A belt drive in the left side of a robot's forearm needs a lid against coolant and chips, flush with the forearm's skin. From the wrist's swing axis (x forward, z up) and the forearm's middle plane (y left), the joint face lies at y 48 under a gasket 0.4 mm thick when squeezed, starts at x −165 and ends in a round nose of 46 mm radius; the skin swells from about y 52 at its edges to 62, is 111 mm high at the joint at x −110 and 92 at the axis, centred 5.5 and 2 mm below the axis, and M3 threads stand at x/z −138/43, −138/−56.5, −22/39 and −15/−43. Inside, 32 mm pulleys at x 0 and −120 reach y 57, the shaft at −120 reaches y 58 and slides with its pulley 2 mm either way along x to tighten the belt, and screw heads reach y 50.5 within 40 mm of the axis and 51.5 at x/z −46/0, −37/±27, −52/±27 and −67/±27; the lid carries no load, and 300 a year are wanted.

The lid is a shallow crowned shell with moving parts close behind it. It is sand-cast in A356 with its crown down. The rim is then faced, drilled and relieved from the open side, and the counterbores for the screw heads are cut from the crown's side.

- **Wall of 3.3 mm.** The lid carries no load, and the space inside is needed for the belt.
- **Rim about 7 mm wide, widened round the four screws.** It gives the gasket an unbroken land. The 81 mm recess cuts into it round the nose: about 3.5 mm is left at the top, and 2.6 mm beside the nearest screw hole. The heads are sunk, with 2.1 mm of metal under them.
- **Start at x −164.** A 1 mm seam to the forearm hides small differences between two castings.
- **Milled reliefs.** Pockets of 36 and 38 mm reach y 58, which clears the pulleys by 1 mm. A 14 mm spot reaches y 59 over the shaft's end, and an 81 mm recess reaches y 51 over the screw heads round the axis. The higher heads stand outside it, and clear the cast wall by about 2 mm. As the crown falls away, about 2 mm of metal is left at the pulley pockets' edges. Milling holds these gaps better than the casting could.

CAD program (CadQuery, mm):

```python
"""Left forearm cover. The wrist's swing axis lies at x 410, z 40; y counts from the forearm's middle plane."""

import cadquery as cq

FAR = 700  # beyond any piece
J4_OFFSET = 40
FOREARM_LENGTH = 410
J5_XZ = (FOREARM_LENGTH, J4_OFFSET)
CLEARANCE = 3.4
COUNTERBORE = 6
GASKET = 0.4
SEAM = 1  # beside an edge that stays as cast

MOTOR_REACH = 25  # shaft's end over the flange
J5_UNIT_OD = 80
J5_BELT_CENTRES = (110 - 30) * 3 / 2  # 110 teeth of pitch 3 round two pulleys of 30
SEAM_SECTION = (-33, 91, 62, 4, 10.5, 5)
FOREARM = [(116, *SEAM_SECTION), (178, -31.5, 93.5, 62, 4, 10, 4.5), (240, -29, 94.5, 62, 4, 10, 4), (300, -24.5, 93.5, 62, 4, 10, 4),
           (355, -18.5, 91, 62, 3.8, 10, 4), (FOREARM_LENGTH, -11, 87, 62, 3.5, 10, 4)]
COVER_Y, COVER_X = 48, 245
COVER_SCREWS = [(272, 83), (272, -16.5), (388, 79), (395, -3)]
J5_PLATE_Y = 33
J5_MOTOR_XZ = (FOREARM_LENGTH - J5_BELT_CENTRES, J4_OFFSET)
J5_RELIEFS = [  # milled in the left cover
    (J5_XZ, J5_UNIT_OD + 1, 2.6),  # relief over the J5 cap
    (J5_XZ, 36, 9.6),  # relief over the driven pulley
    (J5_MOTOR_XZ, 38, 9.6),  # relief over the motor's pulley
]


def side(y):
    """Sketches on it read (x, z); its normal points to the right."""
    return cq.Workplane("XZ", origin=(0, y, 0))


def across(x):
    """Sketches on it read (z, -y); its normal points forward."""
    return cq.Plane(origin=(x, 0, 0), xDir=(0, 0, 1), normal=(1, 0, 0))


def barrel(u0, u1, half, end_crown, side_crown, corner, wall=0):
    """A link's section: four crowned sides with round corners; with wall, the room inside it."""
    u0, u1, half = u0 + wall, u1 - wall, half - wall
    a, b, h = u0 + end_crown, u1 - end_crown, half - side_crown
    outline = (
        cq.Workplane("XY")
        .moveTo(b, -h)
        .threePointArc((u1, 0), (b, h))
        .threePointArc(((a + b) / 2, half), (a, h))
        .threePointArc((u0, 0), (a, -h))
        .threePointArc(((a + b) / 2, -half), (b, -h))
        .close()
    )
    section = cq.Face.makeFromWires(outline.val())
    return section.fillet2D(max(corner - wall, 3) if wall else corner, section.Vertices())


def forearm_body(wall=0):
    """A loft through barrel sections. Its front end closes round, by half a turn of its section."""
    sections = [barrel(*row[1:], wall) for row in FOREARM]
    body = cq.Solid.makeLoft(
        [section.moved(across(row[0]).location).outerWire() for row, section in zip(FOREARM, sections)]
    )
    at, z0, z1, *_ = FOREARM[-1]
    middle = (z0 + z1) / 2
    lower = cq.Solid.makeBox(FAR, 2 * FAR, 2 * FAR, cq.Vector(middle - FAR, -FAR, -FAR))
    half = sections[-1].intersect(lower).Faces()[0]
    end = cq.Solid.revolve(half, 180, cq.Vector(middle, 0, 0), cq.Vector(middle, 1, 0))
    return cq.Workplane(obj=body).union(cq.Workplane(obj=end.moved(across(at).location)))


def forearm_outline(inset):
    """The forearm from the side, at the covers' seam."""
    top = [(x, z1 - 0.9 * crown - inset) for x, _, z1, _, crown, *_ in FOREARM]
    bottom = [(x, z0 + 0.9 * crown + inset) for x, z0, _, _, crown, *_ in FOREARM]
    radius = (top[-1][1] - bottom[-1][1]) / 2
    return (
        side(40)
        .moveTo(*top[0])
        .spline(top[1:], includeCurrent=True)
        .threePointArc((FOREARM_LENGTH + radius, bottom[-1][1] + radius), bottom[-1])
        .spline(bottom[-2::-1], includeCurrent=True)
        .close()
    )


def forearm_opening():
    """What a cover's rim leaves open: it goes round the screws."""
    behind = cq.Workplane("XY").box(COVER_X + 7, 2 * FAR, 2 * FAR, centered=(False, True, True))
    bosses = side(30).pushPoints(COVER_SCREWS).circle(6).extrude(-50)
    return forearm_outline(7).extrude(-30).cut(behind).cut(bosses)


def forearm_cover_skin():
    outside = (
        cq.Workplane("XY")
        .box(FAR, FAR, 2 * FAR, centered=(False, False, True))
        .translate((COVER_X + SEAM, COVER_Y + GASKET, 0))
    )
    return forearm_body().intersect(outside)


def forearm_cover_room():
    return forearm_body(3.3).intersect(forearm_opening())


cover = forearm_cover_skin().cut(forearm_cover_room())

# counterbored screw holes
screws = side(COVER_Y + 2.5).pushPoints(COVER_SCREWS)
cover = cover.cut(screws.circle(CLEARANCE / 2).extrude(2.5, combine=False))
cover = cover.cut(screws.circle(COUNTERBORE / 2).extrude(-8, combine=False))

for xz, d, depth in J5_RELIEFS:
    cover = cover.cut(side(COVER_Y + GASKET).moveTo(*xz).circle(d / 2).extrude(-depth))

# relief over the motor's shaft
cover = cover.cut(side(J5_PLATE_Y + MOTOR_REACH).moveTo(*J5_MOTOR_XZ).circle(14 / 2).extrude(-1))

result = cover
```
